Please design the link between a servo, a ball bearing and the plate of a turning head. Datum: the bearing's underside, on the axis, z up.

The bearing has a 25 mm bore and is 7 wide. Below it there is free room down to z -4 within radius 17. Above it, a fixed cap leaves a 34.5 mm opening up to z 8.8. The head's plate rests at z 9.8, needs centring, and is held by four M3 screws from above on a 17 mm circle, reaching 6 mm down.

The servo's horn is 20 mm across with its face at z 1. On it stand four screw heads, 5.5 across and 3 high, on a 14 mm circle, 45 degrees from the plate's screws, and a central screw, its head 5.6 across and 2.4 high, that a driver must reach from above. The servo may give torque but must carry no weight.

Loads: 60 N down with 2.2 N m tilt when a hand presses on the head, 2 N m torque, and 9 N of base hanging below when lifted. Two a year.

The hub must sit tight in the inner ring, or the tilt would rock it. Its seat is 25.012 mm, a light press fit. A 27 mm shoulder rests on the ring from above, and a 25 mm circlip in a 23.9 mm groove holds it from below, so the head can be lifted.

Aluminium 6061 is turned for this. Seat, groove, flange and horn pocket come from one chucking and share one axis.

The pocket is 20.6 mm wide and ends at z 2, 1 mm above the horn. Four holes of 5.6 mm take the screw heads, with 2 mm of engagement. At 2 N m each head presses with 2000 / (4 x 7) = 71 N. The horn can move up and down in them, so no weight reaches the servo. The price is about 0.4 degrees of play each way.

The plate rests on a 33 mm flange and is centred by a 10 mm pilot. A 6.2 mm bore lets a driver through to the horn's screw.

The part in FreeCAD (millimetres):

```python
"""Turret hub. Sits in the 6805 between shoulder and circlip, and carries the base plate; the horn drives it by four screw heads"""

import math
import FreeCAD as App
import Part
from FreeCAD import Vector

LEAD_IN = 0.4
HORN_PCD = 14
DOG_D = 5.5
BEARING_BORE = 25
BEARING_W = 7
HUB_SEAT = BEARING_BORE + 0.012  # k6, so that the turret can't cock in the inner ring
CLIP_GROOVE_D = 23.9
CLIP_GROOVE_W = 1.3
CLIP_EDGE = 1.7
HUB_TAIL = CLIP_GROOVE_W + CLIP_EDGE  # the hub's heights count from the bearing's underside
HUB_SHOULDER_D, HUB_SHOULDER_H = 27, 0.8
HUB_FLANGE_D, HUB_FLANGE_T, HUB_PCD = 33, 2, 17
HUB_PILOT_D, HUB_PILOT_H = 10, 3
HUB_POCKET_D, HUB_POCKET_H, HUB_BORE = 20.6, 2, 6.2
DOG_HOLE, DOG_DEPTH = DOG_D + 0.1, 3.5  # the heads' own chamfers lead them in
HUB_FLANGE_Z = BEARING_W + HUB_SHOULDER_H
HUB_FACE_Z = HUB_FLANGE_Z + HUB_FLANGE_T
HUB_H = HUB_FACE_Z + HUB_PILOT_H


def polar(radius, angles):
    return [(radius * math.cos(math.radians(a)), radius * math.sin(math.radians(a))) for a in angles]


def half_section(points):
    """A face in the XZ plane from (radius, z) corners."""
    corners = [Vector(r, 0, z) for r, z in points]
    return Part.Face(Part.makePolygon(corners + corners[:1]))


HORN_BOLTS = polar(HORN_PCD / 2, range(0, 360, 90))
HUB_BOLTS = polar(HUB_PCD / 2, range(45, 360, 90))

seat, groove, shoulder, flange, pilot, pocket = (d / 2 for d in (HUB_SEAT, CLIP_GROOVE_D, HUB_SHOULDER_D, HUB_FLANGE_D, HUB_PILOT_D, HUB_POCKET_D))
section = half_section([(pocket + LEAD_IN, -HUB_TAIL), (seat - LEAD_IN, -HUB_TAIL), (seat, LEAD_IN - HUB_TAIL), (seat, -CLIP_GROOVE_W), (groove, -CLIP_GROOVE_W),
                        (groove, 0), (seat, 0), (seat, BEARING_W), (shoulder, BEARING_W), (shoulder, HUB_FLANGE_Z), (flange, HUB_FLANGE_Z), (flange, HUB_FACE_Z),
                        (pilot, HUB_FACE_Z), (pilot, HUB_H - LEAD_IN), (pilot - LEAD_IN, HUB_H), (HUB_BORE / 2, HUB_H), (HUB_BORE / 2, HUB_POCKET_H),
                        (pocket, HUB_POCKET_H), (pocket, LEAD_IN - HUB_TAIL)])
hub = section.revolve(Vector(0, 0, 0), Vector(0, 0, 1), 360)
for x, y in HORN_BOLTS:
    hub = hub.cut(Part.makeCylinder(DOG_HOLE / 2, DOG_DEPTH, Vector(x, y, HUB_POCKET_H)))
for x, y in HUB_BOLTS:
    hub = hub.cut(Part.makeCylinder(1.5, HUB_FACE_Z - HUB_POCKET_H, Vector(x, y, HUB_POCKET_H)))  # M3

result = hub
Part.show(result)
```
